On a towed underwater sled, cameras and lamps lie on flat beds above a pair of parallel tubes. This part joins a bed to one tube.

- Tube: 20 mm, epoxy-coated aluminium; its axis is the datum. The neighbouring tube, with a block of its own, is 85.7 mm away. Under each lamp's bed a hanger 20 mm thick sits midway between the two blocks.
- The bed's underside lies 26 mm above the axis. Two M5 screws come down through it, 25 mm either side of the axis, and reach up to 11.5 mm below it.
- Steel bands, 0.7 mm thick, pass under the bed along the tube's direction, within 19 mm either side of the axis.
- Sleeves on the tube leave 50 mm for the block.
- Load: 70 N in a hard landing. The block must not rattle or turn.
- Seawater to 300 m, 120 a year.

Acetal suits this job: it cuts fast, takes a thread and doesn't harm the tube's coat. With 120 a year, bore and outline are milled from one end of a block, so they stay true to each other.

The block fills the 50 mm between the sleeves. Its pad is 64 mm wide, which puts 7 mm outside each screw's axis and leaves 21.7 mm to the next block, enough for the 20 mm hanger. The M5 threads are 13 mm deep for screws that reach up to 11.5 mm. A slot 39 mm wide and 1.5 mm deep along the pad lets the 0.7 mm bands slip under a bed that is already screwed down.

The bore is 20.5 mm, with lead-ins, so the block slides on easily. An M5 set screw, entering from below and to one side where the bed doesn't cover it, then takes up that play and stops the block from turning. It has a nylon tip, as a bare steel point would cut the tube's coat and let seawater at the aluminium.

The model, in build123d:

```python
"""Bed block. Threaded on a mount tube; it carries a bed on its flat, and a set screw takes the play out of its bore."""

import math
from build123d import *

DOWN = (Align.CENTER, Align.CENTER, Align.MAX)


def both_sides(points):
    return [(side * x, y) for side in (1, -1) for x, y in points]


PITCH = {2: 0.4, 2.5: 0.45, 3: 0.5, 4: 0.7, 5: 0.8, 6: 1, 8: 1.25}
TAP_DRILL = {2: 1.6, 2.5: 2.05, 3: 2.5, 4: 3.3, 5: 4.2, 6: 5, 8: 6.8}
PILOT_PITCHES = 3  # a blind tapping hole goes this far past its thread
TUBE_FIT = 20.5
BLOCK_L = 50
BLOCK_HALF, BLOCK_PAD, BLOCK_R, BLOCK_CORNER = 32, 26, 27, 4
BLOCK_SCREW, BLOCK_THREAD, BLOCK_LOCK_ANGLE = 25, 13, -60
BAND_SLOT = (39, 1.5)
EDGE = 0.5


def belt(wheels, grow=0):
    """The outline round circles (x, y, radius), listed anticlockwise; a negative radius is an inside corner."""
    wheels = [(Vector(x, y), r + grow) for x, y, r in wheels]
    normals = []
    for (a, ra), (b, rb) in zip(wheels, wheels[1:] + wheels[:1]):
        normals.append(math.atan2((b - a).Y, (b - a).X) - math.acos((ra - rb) / (b - a).length))
    rim = lambda k, angle: wheels[k][0] + Vector(math.cos(angle), math.sin(angle)) * wheels[k][1]
    with BuildSketch() as outline:
        with BuildLine():
            for k, leaves in enumerate(normals):
                way = math.copysign(1, wheels[k][1])
                sweep = way * ((way * (leaves - normals[k - 1])) % math.tau)
                ThreePointArc(rim(k, normals[k - 1]), rim(k, leaves - sweep / 2), rim(k, leaves))
                Line(rim(k, leaves), rim((k + 1) % len(wheels), leaves))
        make_face()
    return outline.sketch


def bore(plane, spots, diameter, depth):
    with Locations(plane), Locations(*spots):
        Cylinder(diameter / 2, depth, align=DOWN, mode=Mode.SUBTRACT)


def lead_in(plane, spots, diameter):
    with Locations(plane), Locations(*spots):
        Cone(diameter / 2, diameter / 2 + EDGE, EDGE, align=DOWN, mode=Mode.SUBTRACT)


def slide_bore(low, high, spots, diameter):
    """Through a flat piece that lies between two levels, with a lead-in at each end."""
    bore(top(high), spots, diameter, high - low)
    lead_in(top(high), spots, diameter)
    lead_in(underside(low), flipped(spots), diameter)


def pilot_depth(size, thread):
    return thread + PILOT_PITCHES * PITCH[size]


def tap(plane, spots, size, thread):
    bore(plane, spots, size, thread)
    bore(plane, spots, TAP_DRILL[size], pilot_depth(size, thread))


def top(z):
    return Plane.XY.offset(z)


def underside(z):
    """Looks down z; its y runs the other way, so spots go through flipped()."""
    return Plane(origin=(0, 0, z), x_dir=(1, 0, 0), z_dir=(0, 0, -1))


def flipped(spots):
    return [(x, -y) for x, y in spots]


def upper_face(y):
    """Looks up y; spots are (x, -z)."""
    return Plane(origin=(0, y, 0), x_dir=(1, 0, 0), z_dir=(0, 1, 0))


ORIGIN = [(0, 0)]


def block_outline():
    x = BLOCK_HALF - BLOCK_CORNER
    return belt([(0, 0, BLOCK_R), (x, 6, BLOCK_CORNER), (x, BLOCK_PAD - BLOCK_CORNER, BLOCK_CORNER), (-x, BLOCK_PAD - BLOCK_CORNER, BLOCK_CORNER), (-x, 6, BLOCK_CORNER)])


def radial(angle, radius, z=0):
    """Looks outward from the z axis, as the head of a set screw does."""
    return Rot(0, 0, angle) * Pos(radius, 0, z) * Rot(0, 90, 0)


with BuildPart() as block:
    extrude(block_outline(), BLOCK_L / 2, both=True)
    slide_bore(-BLOCK_L / 2, BLOCK_L / 2, ORIGIN, TUBE_FIT)
    tap(upper_face(BLOCK_PAD), both_sides([(BLOCK_SCREW, 0)]), 5, BLOCK_THREAD)
    with Locations((0, BLOCK_PAD, 0)):
        Box(BAND_SLOT[0], 2 * BAND_SLOT[1], BLOCK_L, mode=Mode.SUBTRACT)
    bore(radial(BLOCK_LOCK_ANGLE, BLOCK_R), ORIGIN, 5, BLOCK_R)

result = block.part
```
